The vehicle's main switch needs a mount that sits flush in the hull and comes out from outside together with the switch. Four a year.

The hull is a cylinder of radius 355. Its recess measures 71 × 53 with corners of 25.5, and its flat floor lies 325 from the hull's axis. M4 threads lie in that floor 24 either side of the middle, along the hull; their button heads are 7.6 across. A 34 mm hole behind the middle takes nut and plug.

The switch has an M18 × 1.5 thread 13 long, a hexagon of 24 and a thin nut 6 high and 27 across flats. Its knob stands 22 above the mounting face. Nothing may catch a rope, and fingers must turn the knob. Sea water at 61 MPa surrounds the part on all sides.

Water reaches every face, so the part carries no pressure difference, only the turn of a hand. That allows printed PA12, painted. Printing also gives the curved top without a tool, which four pieces a year would not pay for.

The outline is 70.6 × 52.6, which leaves 0.2 mm all round in the recess. Its top follows the hull's radius and is 30 mm above the floor at the middle.

Inside is a well of 58 × 40 with a 5 mm floor and walls of 6.3 mm. The knob ends 5 + 22 = 27 mm up, so it stays 3 mm below the skin.

A 19 mm hole takes the switch. With 5 mm of floor and a 6 mm nut, 11 of the 13 mm of thread are used. Two 4.5 mm holes for the M4 screws lie inside the well, so taking out two screws frees the mount with its switch, nut and plug.

The model, in CadQuery:

```python
"""Switch well."""

import cadquery as cq

CLEAR = {3: 3.4, 4: 4.5, 5: 5.5, 6: 6.6, 8: 9, 12: 13, 18: 19, 20: 21, 24: 25}
HULL_R = 355
PANEL_THREAD = 18
LENGTH, WIDTH, CORNER = 70, 52, 25
FLOOR = 325  # from the axis
HOLES = [(0, 0)]
SCREWS = [(-24, 0), (24, 0)]


def flush_insert():
    """The solid that fills a panel's recess up to the skin, with the recess's floor on z = 0."""
    skin = cq.Workplane("YZ", origin=(0, 0, -FLOOR)).circle(HULL_R).extrude(LENGTH, both=True)
    return (
        cq.Workplane("XY")
        .box(LENGTH + 0.6, WIDTH + 0.6, HULL_R - FLOOR + 2, centered=(True, True, False))
        .edges("|Z")
        .fillet(CORNER + 0.3)
        .intersect(skin)
        .cut(cq.Workplane("XY").pushPoints(SCREWS).circle(CLEAR[4] / 2).extrude(HULL_R / 2, both=True))
    )


WELL_FLOOR = 5

pocket = (
    cq.Workplane("XY", origin=(0, 0, WELL_FLOOR))
    .box(LENGTH - 12, WIDTH - 12, 60, centered=(True, True, False))
    .edges("|Z")
    .fillet(CORNER - 6)
)
holes = cq.Workplane("XY").pushPoints(HOLES).circle(CLEAR[PANEL_THREAD] / 2).extrude(WELL_FLOOR, both=True)

result = flush_insert().cut(pocket).cut(holes)
```
